Inside a robot's wrist a spur pair passes the drive on to the tool's rotation. Design the driven gear, 400 a year.

Its mate has 42 teeth of module 1.5, 20° pressure angle, 57 mm away. The ratio is 42:34. The mate's teeth run from X 53.5 to 62, measured along the shaft from the wrist centre. The gear is pressed on a 12 mm shaft with a 4 mm key. At X 52.5 it seats against the shaft's shoulder and the inner ring of a ball bearing, 28.8 mm across; the outer ring must stay free. At X 62 a spacer ring holds it. The pocket round it is 57 mm wide, and its floor is at X 52.5.

Peak torque is 6.8 N m, in both directions, in grease. The pair's play shows directly at the welding wire: cut it with no more than 0.1 mm.

Small play must last, so the teeth have to be hard: 16MnCr5, turned, hobbed and case-hardened, with the bore ground afterwards so that it runs true on the shaft.

The mate fixes module 1.5, and 57 mm between centres gives 34 teeth. The gear is 54 mm over its tips, with 1.5 mm of room in the pocket. The teeth are 8.5 mm wide, as on the mate. The tooth force is 6.8/0.0255 = 267 N, which bends a tooth with about 267/(8.5 x 1.5 x 0.37) = 57 N/mm², little for this steel. So the width needn't grow.

The pair is cut with 0.08 mm of play, half of it off each gear. The flanks are left as hardened.

A hub, 1 mm high and 27 mm across, keeps the teeth off the pocket's floor. It touches only the shaft's shoulder and the bearing's inner ring.

The model, in FreeCAD:

```python
"""Lower gear. z runs along the shaft from the wrist centre: it is the brief's X."""

import math
import FreeCAD as App
import Part
from FreeCAD import Vector

LEAD = 0.3  # lead-in chamfer


def polar(r, angle, centre=(0, 0)):
    return centre[0] + r * math.cos(math.radians(angle)), centre[1] + r * math.sin(math.radians(angle))


J6_BACKLASH = 0.08
KEYS = {12: (4, 1.5), 14: (5, 2), 15: (5, 2), 19: (6, 2.5), 22: (6, 2.5)}  # DIN 6885: width, and height over the shaft


def half_tooth(module, teeth, backlash, r):
    """The angle that half a 20 degree involute tooth takes at radius r, in radians."""
    base = module * teeth / 2 * math.cos(math.radians(20))

    def roll(radius):
        angle = math.acos(min(base / radius, 1))
        return math.tan(angle) - angle

    return (math.pi / 2 - backlash / 2 / module) / teeth + roll(module * teeth / 2) - roll(r)


def gear_face(module, teeth, backlash, level):
    """A spur gear's outline at a height, with a tooth on +x."""
    pitch = module * teeth / 2
    root, tip = pitch - 1.25 * module, pitch + module
    radii = (root, max(pitch * math.cos(math.radians(20)), pitch - module), pitch, tip)

    def at(k, side, r):
        angle = 360 * k / teeth + side * math.degrees(half_tooth(module, teeth, backlash, r))
        return Vector(*polar(r, angle), level)

    edges = []
    for k in range(teeth):
        up, down = [at(k, -1, r) for r in radii], [at(k, 1, r) for r in radii[::-1]]
        edges += [
            Part.LineSegment(up[0], up[1]).toShape(),
            Part.Arc(*up[1:]).toShape(),
            Part.LineSegment(up[-1], down[0]).toShape(),
            Part.Arc(*down[:3]).toShape(),
            Part.LineSegment(down[2], down[3]).toShape(),
            Part.LineSegment(down[-1], at(k + 1, -1, root)).toShape(),
        ]
    return Part.Face(Part.Wire(edges))


def keyway(d):
    """The broached slot for a shaft of d, toward +x: width, and depth from the axis."""
    return KEYS[d][0], d / 2 + KEYS[d][1] + 0.3


J6_SHOULDER = 62
MODULE = 1.5
LOWER_TEETH = 34
GEAR_FLOOR_X = 52.5
GEARS_X = (53.5, J6_SHOULDER)
SMALL_BEARING = (12, 21, 5)

hub = 27 / 2
tip = MODULE * (LOWER_TEETH + 2) / 2
bore = SMALL_BEARING[0] / 2
over = 1  # the rim's lead-in slopes run on past the tooth tips

section = [
    (hub - LEAD, GEAR_FLOOR_X),
    (hub, GEAR_FLOOR_X + LEAD),
    (hub, GEARS_X[0]),
    (tip - LEAD, GEARS_X[0]),
    (tip + over, GEARS_X[0] + LEAD + over),
    (tip + over, GEARS_X[1] - LEAD - over),
    (tip - LEAD, GEARS_X[1]),
    (bore + LEAD, GEARS_X[1]),
    (bore, GEARS_X[1] - LEAD),
    (bore, GEAR_FLOOR_X + LEAD),
    (bore + LEAD, GEAR_FLOOR_X),
]
profile = Part.makePolygon([Vector(r, 0, z) for r, z in section + section[:1]])
blank = Part.Face(profile).revolve(Vector(0, 0, 0), Vector(0, 0, 1), 360)

start, end = GEAR_FLOOR_X - 0.5, GEARS_X[1] + 0.5
toothed = gear_face(MODULE, LOWER_TEETH, J6_BACKLASH, start).extrude(Vector(0, 0, end - start))
part = blank.common(toothed)

wide, deep = keyway(SMALL_BEARING[0])
part = part.cut(Part.makeBox(deep, wide, 75 - 50, Vector(0, -wide / 2, 50)))

result = part.removeSplitter()
Part.show(result)
```
